Wanted: the shaft of a 370 W motor, which also drives the first gear. Zero is the front face of the rotor core; forward is toward the gears.

The core has a 20 mm bore and reaches 110 mm back. Two 6003 bearings (17 × 35 × 10) sit at 23 to 33 mm forward and at 133 to 143 mm back. The front one is already in its housing when the shaft is pushed through from behind, and it takes thrust both ways.

The wheel to be driven has 49 teeth, module 1, 20 degrees left-hand helix and a profile shift of -0.4. It is 12 mm wide, from 43.5 to 55.5 mm forward, and 31.9 mm off the axis. The ratio must be near 4.5. From 60 mm on, another wheel sweeps close to the axis.

Torque is 2.03 N m at 1,740 rpm, in both directions, and 8 N m in a jam. Splashing oil exceeds 100 °C. 1,000 a year.

The front bearing's 17 mm bore limits the pinion, because the teeth must pass through it. Eleven teeth of module 1 with a shift of 0.4 measure 14.3 mm across the tips and give 49 / 11 = 4.45. I cut them on the shaft itself, as a bored pinion would have hardly any wall.

31CrMoV9 is turned, hobbed and nitrided. Nitriding barely distorts it, so the flanks need no grinding; only the seats are ground, between centres.

The pinion is 13 mm wide, 0.5 mm more than the wheel on each side, and ends at 56 mm, short of the other wheel. The neck behind it is 9.9 mm thick, just under the tooth roots, so a small hob, of 25 mm diameter at most, can run out. The usual 50 mm hob would reach some 13 mm back and cut into the bearing seat, which is only 10 mm away. In a jam the teeth push sideways with about 1.47 kN; 16.5 mm away, that bends the neck to some 250 MPa, or about 280 MPa with thrust and torque added, which this steel bears.

The core is pressed onto 20.04 mm against a 22 mm collar, whose other end stops the front bearing. The journals are 17.01 mm.

The model, in build123d:

```python
"""Rotor shaft."""

from math import acos, atan2, cos, degrees, pi, radians, sin, tan
from build123d import *

PRESS = 0.04
JOURNAL_PRESS = 0.01
EDGE, CENTRE_DEPTH = 0.5, 3  # chamfer of turned edges, depth of centre holes
ROTOR_TEETH = (1, 11, 0.4, 20)
PRESSURE_ANGLE, ADDENDUM, BACKLASH = 20, 0.9, 0.06  # short tips keep a land over 0.4 modules; each gear's share of backlash
ROTOR_PINION_W = 13
THRUST_T = 1
HOUSING_L = 42
STACK_L = 110
CORE_BORE, CORE_COLLAR_D, ROTOR_NECK_D = 20, 22, 9.9
ROTOR_JOURNAL_D = 17
ROTOR_BEARING_W = 10
ROTOR_SHOULDER = 23


def polar(r, angle):
    return r * cos(radians(angle)), r * sin(radians(angle))


def pitch_r(teeth):
    return teeth[0] * teeth[1] / 2 / cos(radians(teeth[3]))


def tip_d(teeth):
    return round(2 * (pitch_r(teeth) + teeth[0] * (ADDENDUM + teeth[2])), 1)


ROTOR_SEAT = ROTOR_SHOULDER + ROTOR_BEARING_W  # from the core's end
ROTOR_JOURNAL = ROTOR_JOURNAL_D + JOURNAL_PRESS


def outline(z, *steps, inside=False):
    """A turned outline as (radius, z) points: steps of (diameter, end[, chamfer]) from z on, with each standing edge chamfered."""
    out, beyond = (-1, 1000) if inside else (1, 0)
    sizes, points = [beyond, *(step[0] for step in steps), beyond], []
    for before, after, (d, end, *edge) in zip(sizes, sizes[2:], steps):
        edge, = edge or [EDGE]
        first, last = (min(edge, max(out * (d - other) / 2, 0)) for other in (before, after))
        points += [(d / 2 - out * first, z), (d / 2, z + edge * (first > 0)), (d / 2, end - edge * (last > 0)), (d / 2 - out * last, end)]
        z = end
    return list(dict.fromkeys((round(r, 4), round(z, 4)) for r, z in points))


ROTOR_SHAFT_OUT = outline(-STACK_L - ROTOR_SEAT, (ROTOR_JOURNAL, -STACK_L - ROTOR_SHOULDER), (CORE_BORE + PRESS, 0, 0.3), (CORE_COLLAR_D, ROTOR_SHOULDER, 0.3),
                          (ROTOR_JOURNAL, ROTOR_SEAT), (ROTOR_NECK_D, HOUSING_L + THRUST_T), (tip_d(ROTOR_TEETH), HOUSING_L + THRUST_T + ROTOR_PINION_W, 0.3))
UP = (Align.CENTER, Align.CENTER, Align.MIN)


def turned(outside, inside=None, mode=Mode.ADD):
    """Revolves the section between two outlines, or between one and the axis."""
    with BuildSketch(Plane.XZ) as section:
        Polygon(*outside, *reversed(inside or [(0, outside[0][1]), (0, outside[-1][1])]), align=None)
    revolve(section.sketch, Axis.Z, mode=mode)


def twisted(face, z, length, angle):
    """A face drawn along z and turned as it goes; it stands unturned half way."""
    return Solid.extrude_linear_with_rotation(Pos(0, 0, z) * Rot(0, 0, -angle / 2) * face, (0, 0, z), (0, 0, length), angle)


def centre_holes(outside):
    for z, turn in (outside[0][1], 0), (outside[-1][1], 180):
        with Locations(Pos(0, 0, z) * Rot(turn, 0, 0)):
            Cone(CENTRE_DEPTH * tan(pi / 6), 0, CENTRE_DEPTH, align=UP, mode=Mode.SUBTRACT)


def flank(teeth, internal=False):
    """Radius and half angle along an involute tooth, from its root outward; for an internal gear, along a gap."""
    module, count, shift, helix = teeth
    slope, r = tan(radians(PRESSURE_ANGLE)), pitch_r(teeth)
    alpha = atan2(slope, cos(radians(helix)))
    base, root, top = r * cos(alpha), r + (shift - 1.25) * module, r + (shift + (1.25 if internal else 1)) * module
    thickness = 2 * r / count * (pi / 2 + 2 * shift * slope) + (BACKLASH if internal else -BACKLASH)
    start = max(base, root + 0.2 * module)
    radii = [start + (top - start) * (i / 5) ** 1.5 for i in range(6)]
    points = [(x, degrees(thickness / 2 / r + tan(alpha) - alpha - tan(acos(base / x)) + acos(base / x))) for x in radii]
    return [(root, points[0][1] + degrees(0.6 * (start - root) / root)), *points]


def cut_teeth(teeth, z, width, internal=False):
    """Cuts teeth into a blank. Half way along, a tooth, or an internal gear's gap, lies on +x."""
    side, step, helix = flank(teeth, internal), 360 / teeth[1], radians(teeth[3])
    with BuildSketch() as gaps:
        if not internal:
            Circle(tip_d(teeth))
        with BuildLine():
            for i in range(teeth[1]):
                rise, fall = ([polar(r, i * step + way * a) for r, a in side] for way in (-1, 1))
                Spline(rise[1:])
                Line(rise[-1], fall[-1])
                Spline(fall[:0:-1])
                Polyline(fall[1], fall[0], *[polar(r, (i + 1) * step - a) for r, a in side[:2]])
        make_face(mode=Mode.ADD if internal else Mode.SUBTRACT)
    if helix:
        run = width + 2 * EDGE
        add(twisted(gaps.face(), z - EDGE, run, degrees(run * tan(helix) / pitch_r(teeth))), mode=Mode.SUBTRACT)
    else:
        extrude(Pos(0, 0, z) * gaps.sketch, width, dir=(0, 0, 1), mode=Mode.SUBTRACT)


with BuildPart() as shaft:
    turned(ROTOR_SHAFT_OUT)
    centre_holes(ROTOR_SHAFT_OUT)
    cut_teeth(ROTOR_TEETH, HOUSING_L + THRUST_T, ROTOR_PINION_W)

result = shaft.part
```
